A flying toy of 48 g stands on three fixed feet, one at the nose and two at the tail. This is the tail foot; left and right should be the same piece.

1. Datum: the floor below the wheel's centre, x aft, z up, in mm.
2. The foot looks like a wheel on a strut. It need not turn.
3. The body's underside offers a seat at z 16, with a mortise above it, centred at x = 0 and 4.25 deep. It is 20.1 by 6.1 at its end and opens by 1° a side.
4. The seat is the lower face of a pad 30.2 long and 16.2 wide, also centred at x = 0.
5. Each tail foot carries 14 g at rest. In a hard landing it must give 3.6 mm and stay in place.
6. It is yellow, and 200,000 are needed a year.

A foot that gives 3.6 mm and springs back calls for bead foam, moulded in yellow so that it needs no paint.

The wheel is a disc 14 mm across and 10 mm wide, with 1 mm rounded rims. Its width spreads the landing load. The strut is 6 mm thick and runs from x -14.5 to 11.7 at the seat. Its shoulders, before and behind the tenon, stop it there.

The tenon is 20 by 6 mm and 4.2 mm high, which fills the mortise but for 0.05 to 0.12 mm of cement. Sides, ends and top together give about 330 mm² of glued face. Its two upper ends are bevelled by 0.8 mm to find the mortise.

The foot is symmetrical about its middle plane. It is moulded lying flat, with 2° of taper on the wheel's tread, and one tool serves left and right.

CAD program (CadQuery, mm):

```python
"""Tail foot."""

import cadquery as cq

WHEEL_R, WHEEL_W, STRUT_T, STRUT_TOP, STRUT_X, STRUT_HEEL, TENON_L, TENON_LEAD = 7, 10, 6, 16, (-14.5, 11.7), 4.3, 20, 0.8
TENON_H = (10, 4.2, 4.2)
STRUT_TOE = (-5, 2.8)
high = TENON_H[1]

fore, aft = STRUT_X
strut = (
    cq.Workplane("XZ")
    .polyline([
        (fore, STRUT_TOP),
        (fore, STRUT_TOP - 1.5),
        STRUT_TOE,
        (WHEEL_R / 2, STRUT_HEEL),
        (aft, STRUT_HEEL),
        (aft, STRUT_TOP),
        (TENON_L / 2, STRUT_TOP),
        (TENON_L / 2, STRUT_TOP + high - TENON_LEAD),
        (TENON_L / 2 - TENON_LEAD, STRUT_TOP + high),
        (-TENON_L / 2 + TENON_LEAD, STRUT_TOP + high),
        (-TENON_L / 2, STRUT_TOP + high - TENON_LEAD),
        (-TENON_L / 2, STRUT_TOP),
    ])
    .close()
    .extrude(STRUT_T / 2, both=True)
)
wheel = (
    cq.Workplane("XZ")
    .center(0, WHEEL_R)
    .circle(WHEEL_R)
    .extrude(WHEEL_W / 2, both=True, taper=2)
)

result = strut.union(wheel).faces("<Y or >Y").edges().fillet(1)
```
